Leaks of saline and reagent inside an analyser must be caught before they reach the electrics.

Datum: centre of a 13 mm drain hole in the 3 mm steel floor; x right, y back, z 0 on the floor.
- Drips come from a pipettor (x 16 to 66, y -100 to -44), valves and pumps (x -5 to 88, y -36 to 8) and couplings (x 12 to 26, y 48 to 76).
- The pipettor's motor hangs down to z 8, at x 20 to 62, y -89 to -47.
- An upright plate at y -44 to -36 leaves an opening from x 12.5 to 91, 15 high. Another at y 17 leaves one up to x 59, 10.5 high. The couplings' panel, at x 12 from y 38 back, leaves one up to y 88, 10.5 high. A splash guard beside and behind the couplings, at x 54 and y 82, ends at z 6 and drips into the tray. All are fitted afterwards.
- Side wall at x -23, and at x -3 behind y 30.
- M4 threads in the floor at (97, -84) and (97, -7).
- Leak electrodes end at z 2.5, at (48, -33) and (54, -33).
- Surplus must leave through the drain hole.
- 400 a year.

The drips fall in three areas joined by two low openings, so the tray has a stepped outline with a tongue running back under the couplings. Polypropylene resists saline and reagents, and moulding makes the whole shape without a joint that could leak.

The tray's front edge lies at y -105, and its left edge in front of the first plate and in its opening at x 13.5. Edges at y -100 and x 15, flush with the pipettor's front and 1 mm outside its left side, would leave the inside 1.7 and 0.7 mm short of the drips, because of the wall. The corner at y -35 is rounded by 2 mm, which clears the plate by 0.6; 4 would strike it.

Behind that plate, from x -5 to 15, the tray's wall has to clear the plate, so its inside begins 2.7 mm behind the plate's back, and drips could run down between them to the steel floor. The plate's designer is therefore asked for a drip strip 6 mm deep, sloping down into the tray, on the back of the plate just above the opening, from the plate's end at x -8 to x 17.

The rim is 10 mm high, which passes the lower openings with 0.5 to spare. The floor is 2 mm thick, so the electrodes end 0.5 above it and a thin puddle triggers them.

A hollow spout rises 1.5 mm above the tray's floor, 6.5 below the rim. About 20 ml collects up to its lip. The spout passes through the drain hole and ends 3 mm below the steel, so liquid drips clear of the underside. Two flat lugs take the M4 screws outside the wetted area. Walls lean 1° for the mould.

The spout is this low because water can stand 3 to 4 mm above a plastic lip before it runs over. The lip lies 4.5 under the pipettor's motor, so the water stays at least 0.5 below it. A spout 5 mm high would end only 1 under the motor, and the surplus would wet it.

The model, in FreeCAD:

```python
"""Drip tray. Lies under pipettor, valves, pumps and couplings; it overflows through the drain hole in the steel floor.

Here the drain hole's centre lies at x = -236, y = 212, and the top of the steel floor at z = 18.
"""

import math
import FreeCAD as App
import Part
from FreeCAD import Vector

BASE_Z, BASE_T = 15, 3
FLOOR = BASE_Z + BASE_T
BULKHEAD_Y = 229
PLATE_T = 8
PANEL_Y = 168
DRIP_X, DRIP_TONGUE, DRIP_Y, DRIP_TOP, DRIP_T = (-222.5, -146), (-235, -178), (107, 298), 28, 2
DRIP_LIP = FLOOR + DRIP_T + 1.5  # the spout's lip; water can stand 4 above it, and the pipettor's motor hangs 4.5 above it
DRIP_OVERFLOW = (-236, 212)
DRIP_FIX = [(-139, 128), (-139, 205)]


def lean(height, angle=1):
    return height * math.tan(math.radians(angle))


def outline(corners, inset, z):
    """A wire at height z through square corners (x, y, radius), counterclockwise, moved inward by the inset."""
    arcs = []
    for i, (x, y, radius) in enumerate(corners):
        before, after = corners[i - 1], corners[(i + 1) % len(corners)]
        a = Vector(x - before[0], y - before[1], 0).normalize()
        b = Vector(after[0] - x, after[1] - y, 0).normalize()
        corner = Vector(x - (a.y + b.y) * inset, y + (a.x + b.x) * inset, z)
        r = radius - a.cross(b).z * inset  # inner corners grow as outer ones shrink
        middle = corner + (b - a) * (r * (1 - math.sqrt(0.5)))
        arcs.append((corner - a * r, middle, corner + b * r))
    edges = []
    for i, (start, middle, end) in enumerate(arcs):
        edges.append(Part.Arc(start, middle, end).toShape())
        edges.append(Part.LineSegment(end, arcs[(i + 1) % len(arcs)][0]).toShape())
    return Part.Wire(edges)


def slot(length, width, at, z, height):
    x, y = at
    r = width / 2
    c = length / 2 - r
    p1, p2 = Vector(x - c, y - r, z), Vector(x + c, y - r, z)
    p3, p4 = Vector(x + c, y + r, z), Vector(x - c, y + r, z)
    wire = Part.Wire([
        Part.LineSegment(p1, p2).toShape(),
        Part.Arc(p2, Vector(x + c + r, y, z), p3).toShape(),
        Part.LineSegment(p3, p4).toShape(),
        Part.Arc(p4, Vector(x - c - r, y, z), p1).toShape(),
    ])
    return Part.Face(wire).extrude(Vector(0, 0, height))


def rounds(d, spot, span):
    """A round that narrows by the draft from span[0] to span[1]."""
    rise = abs(span[1] - span[0])
    direction = Vector(0, 0, 1 if span[1] > span[0] else -1)
    return Part.makeCone(d / 2, d / 2 - lean(rise), rise, Vector(*spot, span[0]), direction)


def drip_solid(inset, span):
    """The tray's plan, inset at span[0] and narrowing by the draft toward span[1]."""
    (x0, x1), (t0, t1), (front, rear), r = DRIP_X, DRIP_TONGUE, DRIP_Y, 4
    near, far, left = PANEL_Y + PLATE_T + 1, BULKHEAD_Y - 2, -248
    corners = [(x, y, r) for x, y in ((x0, front), (x1, front), (x1, far), (t1, far), (t1, rear), (t0, rear), (t0, far), (left, far), (left, near))]
    corners.append((x0, near, 2))  # the last corner clears the first plate
    narrowed = inset + lean(abs(span[1] - span[0]))
    return Part.makeLoft([outline(corners, inset, span[0]), outline(corners, narrowed, span[1])], True, True)


tray = drip_solid(0, (FLOOR, DRIP_TOP))
tray = tray.multiFuse([slot(20, 13, (x - 3.5, y), FLOOR, DRIP_T) for x, y in DRIP_FIX]).removeSplitter()
tray = tray.cut(drip_solid(DRIP_T - 0.3, (DRIP_TOP, FLOOR + DRIP_T)))
tray = tray.multiFuse([
    rounds(12, DRIP_OVERFLOW, (FLOOR, DRIP_LIP)),
    rounds(12, DRIP_OVERFLOW, (FLOOR, BASE_Z - 3)),
]).removeSplitter()
tray = tray.cut(rounds(8.4, DRIP_OVERFLOW, (DRIP_LIP, BASE_Z - 3)))
for x, y in DRIP_FIX:
    tray = tray.cut(Part.makeCylinder(4.5 / 2, DRIP_T, Vector(x, y, FLOOR)))

result = tray.removeSplitter()
Part.show(result)
```
